Please design the shell of a lamp's magnetic foot. It must lead the magnet's field round to the surface that the lamp sticks to, and carry the lamp above. The datum is the plane of its open rim, facing down. Inside sits a ferrite ring, 80 mm across and 10 mm thick, its face 0.1 mm above the rim, with an 81 by 3 mm steel disc on top of it. An M6 bolt on the axis draws the disc up against the shell. A rubber pad, 0.5 mm thick and 89.5 mm across with a 32 mm hole, is stuck to the rim and the ring's face. A 34 mm nylon washer, on which the lamp turns, lies on top, 21.5 mm above the rim. The lamp may be pulled upward with 150 N. It stands outdoors and gets knocked. 20,000 a year.

The field needs soft iron and the shape needs drawing, so I choose DC01 sheet, 1.5 mm thick. The cup is 90 mm across, which leaves 3.5 mm between ring and wall; a closer wall would short the field before it reached the rim.

An inside shoulder 13.1 mm above the rim meets the disc and so fixes the ring's 0.1 mm set-back. The outer edge has a 4.5 mm radius, and the shoulder's flat begins just where the 81 mm disc ends. From there a cone rises to a flat top wide enough for the 34 mm washer, and it carries the bolt's force out to the shoulder better than a flat lid would.

The blank is about 116 mm across with its trim allowance, a draw ratio of 1.3, so one stroke forms it. Trimming, piercing the 6.6 mm hole and powder coating follow.

CAD program (CadQuery, mm):

```python
"""Base cup, open side down; z = 0 is the underside of the rubber pad, 0.5 mm below the rim."""

from math import sqrt
import cadquery as cq

BASE_D, BASE_T, BASE_TOP, BASE_EDGE_R = 90, 1.5, 22, 4.5  # the edge has the least radius that this sheet draws
CONE_FOOT_D, CONE_TOP_D, CONE_BLEND = 74, 36, 4.5
BASE_PAD_T = 0.5
MAGNET_T = 10
MAGNET_SET_BACK = 0.1
YOKE_T = 3
MAGNET_TOP = BASE_PAD_T + MAGNET_SET_BACK + MAGNET_T
BASE_SHOULDER = MAGNET_TOP + YOKE_T + BASE_T
CLEARANCE = {3: 3.4, 4: 4.5, 6: 6.6}


def base_form(inset):
    """The base cup's outside (inset 0) or inside (inset by the sheet), as a solid."""
    rise, run = BASE_TOP - BASE_SHOULDER, (CONE_FOOT_D - CONE_TOP_D) / 2
    shift = inset * (sqrt(rise**2 + run**2) - run) / rise
    corners = [((BASE_D / 2 - inset, BASE_SHOULDER - inset), BASE_EDGE_R - inset),
               ((CONE_FOOT_D / 2 - shift, BASE_SHOULDER - inset), CONE_BLEND + inset),
               ((CONE_TOP_D / 2 - shift, BASE_TOP - inset), CONE_BLEND - inset)]
    section = cq.Sketch().polygon([
        (0, BASE_PAD_T),
        (BASE_D / 2 - inset, BASE_PAD_T),
        *[at for at, _ in corners],
        (0, BASE_TOP - inset),
        (0, BASE_PAD_T),
    ])
    for at, radius in corners:
        section = section.vertices(cq.selectors.NearestToPointSelector((*at, 0))).fillet(radius).reset()
    return cq.Workplane("XZ").placeSketch(section).revolve(360, (0, 0, 0), (0, 1, 0))


cup = (
    base_form(0)
    .cut(base_form(BASE_T))
    .cut(cq.Workplane("XY").circle(CLEARANCE[6] / 2).extrude(BASE_TOP + BASE_T))
)

result = cup
```
